This link joins a robot arm's first joint (J1, vertical) to its second (J2, horizontal). Datum: where the axes cross; z up, y along J2.

- J1 flange at z = -152: spigot 40 x 3 mm; eight M8 on a 100 mm circle at 0, 53, 90, 127, 180, 233, 270 and 307° from x; 5 mm dowel at y = 28.
- J2 drive: 142 mm flange against y = -16; 112 mm body behind it to y = -50, then 84 mm across to y = -74; eight M5 on a 132 mm circle, at 30° steps without 0, 90, 180 and 270°. A 150 mm sleeve round the flange seats on the same face.
- Round cover, 136 mm, seated at y = -80; its collar enters a 122 mm hole and snaps behind a 2 mm lip.
- Lid over the neck: two M3 at x = ±26, y = 59, z = -142.
- Cables: up through J1's middle, then between z = -135 and -128 into the head, and up to the back of the J2 drive.
- Plug: three 16.7 mm studs, set from inside, close the tool holes in the head's top.
- Beyond y = -16 the next link swings above z = -100.
- Load: 147 N m held, 290 N m peak.
- Painted, visible; 150 a year.

The link is a hollow elbow, a shape for a core. A sand casting in A356 suits 150 a year; milling it from solid would turn most of a heavy block into chips.

The head stands to one side, with 5 mm walls and a radius of 78 mm. A 12 mm wall carries the J2 drive and gives its M5 screws full thread. The neck's floor is 10 mm, spot-faced to 8 under the M8 heads. On the far side the neck is cut down to a cup with its rim at z = -124. Its sides run up into the head with a radius of 22 mm, which softens the corner that takes the bending and stays below z = -100.

Three of the M8 screws lie under the head. Holes of 17 mm in its top let a 16 mm spot-facer and the driver through. They pass the J2 wall by 3 mm.

CAD program (CadQuery, mm):

```python
"""Shoulder."""

import math
import cadquery as cq

DOWEL_PLAY = 0.02
DOWEL_ANGLE = 90
WALL = 5
LIP = 2
RELIEF = 2
STOCK = 2
ROOT = 22
SPOT_FACE = 16  # the machined seats of the link screws
LINK_ANGLE = 53  # of the four link screws between the axes; the large ones stand clear of the heads' inner walls
ACCESS_D = 17
LEDGE = 4
MIDDLE = ((0, 0),)

# the head
rows = ((-156, -77, 77, 0, 77, 2, 2), (-144, -77, 77, 0, 77, 2, 2), (-132, -84, 83, 0, 82, 2.1, 2), (-118, -93, 86, 0, 87, 2.4, 2),
        (-90, -99, 88, 0, 95, 2.8, 2), (-50, -102, 90, 0, 100, 3, 2), (20, -102, 90, 0, 100, 3, 2), (84, -96, 90, 0, 100, 3, 2))
radius, neck, floor, rim = 78, -152, 10, -124
face, barrel, cover, seat = -16, 150, 68, -80
lid_screw = (26, 59)

# the cartridges
pilot, dowel, dowel_r = 40, 5, 28
circle, bolt, spline_circle, housing = 132, 5, 100, 112
flange_thick, spline_wide, roller, roller_rim, collar = 14, 14, 22, 4, 10
link_clear = 9

seat_thick = 2 * bolt + 2
inner = face - seat_thick
opening = cover - 7
# y of the output face of the cartridge that a head carries
head_output = face + flange_thick + spline_wide + roller + roller_rim + collar

# The plane whose normal is +y
ACROSS = cq.Plane(origin=(0, 0, 0), xDir=(1, 0, 0), normal=(0, 1, 0))


def polar(r, angle):
    return r * math.cos(math.radians(angle)), r * math.sin(math.radians(angle))


def circle_of(d, count, start=0.0):
    return [polar(d / 2, start + 360 * k / count) for k in range(count)]


def rod(d, z0, z1, at=MIDDLE, plane="XY"):
    return cq.Workplane(plane).workplane(offset=z0).pushPoints(at).circle(d / 2).extrude(z1 - z0)


def along_x(points, reach=140):
    """Extrudes an outline of (y, z) to both sides; a corner's third figure is its radius."""
    body = cq.Workplane("YZ").polyline([p[:2] for p in points]).close().extrude(reach, both=True)
    for p in points:
        if len(p) > 2:
            body = body.edges("|X").edges(cq.selectors.NearestToPointSelector((0, p[0], p[1]))).fillet(p[2])
    return body


def eased(rows, count):
    """Rows at even steps, on curves that pass through the given ones and never overshoot them."""
    steps = [math.hypot(b[0] - a[0], max(abs(v - u) for u, v in zip(a[1:3] + a[4:5], b[1:3] + b[4:5]))) for a, b in zip(rows, rows[1:])]
    rates = [[(v - u) / h for u, v in zip(a, b)] for a, b, h in zip(rows, rows[1:], steps)]
    slopes = [rates[0], *([2 * p * q / (p + q) if p * q > 0 else 0 for p, q in zip(a, b)] for a, b in zip(rates, rates[1:])), rates[-1]]
    out = []
    for i in range(count):
        s, k = i * sum(steps) / (count - 1), 0
        while k < len(steps) - 1 and s > steps[k]:
            s, k = s - steps[k], k + 1
        t, h = s / steps[k], steps[k]
        out.append([(1 + 2 * t) * (1 - t) ** 2 * a + t * (1 - t) ** 2 * h * p + t * t * (3 - 2 * t) * b + t * t * (t - 1) * h * q
                    for a, b, p, q in zip(rows[k], rows[k + 1], slopes[k], slopes[k + 1])])
    return out


def section(z, y0, y1, mid, half, full0, full1):
    """The points of one row's outline."""
    points = []
    for c, s in circle_of(2, 24, -90):
        n, depth = (full1, y1 - mid) if s > 0 else (full0, mid - y0)
        r = (abs(c) ** n + abs(s) ** n) ** (-1 / n)
        points.append(cq.Vector(half * r * c, mid + depth * r * s, z))
    return points


def skin(rows, wall=0.0):
    """A smooth body through the rows; with a wall, the room inside it."""
    rings = [section(*row) for row in eased(rows, 20)]
    if wall:
        inside = []
        for k, points in enumerate(rings):
            low, high = rings[max(k - 1, 0)], rings[min(k + 1, len(rings) - 1)]
            normals = [(points[(i + 1) % len(points)] - points[i - 1]).cross(high[i] - low[i]).normalized() for i in range(len(points))]
            inside.append([p - cq.Vector(n.x, n.y, 0) * (wall / (1 - n.z ** 2)) for p, n in zip(points, normals)])
        rings = inside
    wires = [cq.Wire.assembleEdges([cq.Edge.makeSpline(points, periodic=True, parameters=list(range(len(points) + 1)))]) for points in rings]
    return cq.Workplane(obj=cq.Solid.makeLoft(wires))


def round_end(r, straight):
    """A half round about the pitch axis, with flat sides that run straight on for a way."""
    return (
        cq.Workplane("XZ")
        .moveTo(-r, 0)
        .threePointArc((0, r), (r, 0))
        .lineTo(r, -straight)
        .lineTo(r + 40, -straight - 60)
        .lineTo(r + 40, -300)
        .lineTo(-r - 40, -300)
        .lineTo(-r - 40, -straight - 60)
        .lineTo(-r, -straight)
        .close()
        .extrude(140, both=True)
    )


def head_skin(wall=0.0):
    return skin(rows, wall).intersect(round_end(radius - wall, 100))


link_holes = [polar(spline_circle / 2, half + angle) for half in (0, 180) for angle in (0, LINK_ANGLE, 90, 180 - LINK_ANGLE)]
access_holes = [(x, y) for x, y in link_holes if y < face]
lid_holes = [(side * lid_screw[0], lid_screw[1]) for side in (-1, 1)]
# Of twelve holes, four hold the cartridge together and eight fasten it to its link.
outer_holes = [p for k, p in enumerate(circle_of(circle, 12)) if k % 3 != 0]

# The core: the head's inside, the neck's cup, and the openings for cartridge, cover and cables.
beside = along_x([(face - 1, 140), (face - 1, rim, ROOT), (140, rim), (140, 140)]).cut(rod(barrel, face - 5, face + STOCK, plane=ACROSS))
room = (
    head_skin(WALL)
    .intersect(along_x([(-140, neck + floor, 3), (140, neck + floor, 3), (140, rim + ROOT), (face, rim + ROOT), (face, rim + 1),
                        (inner, rim + 1, 3), (inner, 140), (-140, 140)]))
    .cut(rod(2 * cover + 2 * WALL, -140, seat + LEDGE, plane=ACROSS))
    .union(beside)
    .union(rod(housing - 2 * STOCK, inner - 1, face + 10, plane=ACROSS))
    .union(rod(2 * opening - 2 * STOCK, seat - STOCK - 1, seat + LEDGE + 1, plane=ACROSS))
    .union(rod(2 * cover - 2 * STOCK, -140, seat - STOCK, plane=ACROSS))
    .union(rod(pilot - 2 * STOCK, neck - 30, neck + floor + 1))
)

head = head_skin().cut(room).cut(rod(200, neck - 10, neck))

# Register, bolt holes and dowel hole of a wall that sits on an output flange; a cast wall is spot-faced for the screws.
register = (
    cq.Workplane("XZ", origin=(0, 0, neck))
    .polyline([(0, 0), (pilot / 2 + 0.5, 0), (pilot / 2, 0.5), (pilot / 2, floor), (0, floor)])
    .close()
    .revolve(360, (0, 0, 0), (0, 1, 0))
)
head = (
    head.cut(register)
    .cut(rod(link_clear, neck - STOCK, neck + floor, link_holes))
    .cut(rod(dowel + DOWEL_PLAY, neck - STOCK, neck + floor, [polar(dowel_r, DOWEL_ANGLE)]))
    .cut(rod(SPOT_FACE, neck + floor - STOCK, neck + floor, link_holes))
    .cut(rod(ACCESS_D, 0, radius, access_holes))
    .cut(rod(3, neck, neck + floor, lid_holes))
)

# Mouth, seat, register and threads for the cartridge.
mouth = barrel + 4
cartridge_seat = (
    cq.Workplane("XY")
    .polyline([(0, head_output + 10), (mouth / 2, head_output + 10), (mouth / 2, face), (housing / 2 + 0.5, face),
               (housing / 2, face - 0.5), (housing / 2, inner), (0, inner)])
    .close()
    .revolve(360, (0, 0, 0), (0, 1, 0))
)
head = head.cut(cartridge_seat).cut(rod(bolt, inner, face, outer_holes, ACROSS))

# The cover's seat, with the opening and undercut for its round collar.
head = (
    head.cut(rod(2 * cover, -140, seat, plane=ACROSS))
    .cut(rod(2 * opening, seat, seat + LIP, plane=ACROSS))
    .cut(rod(2 * (opening + RELIEF), seat + LIP, seat + LEDGE, plane=ACROSS))
)

result = head
```
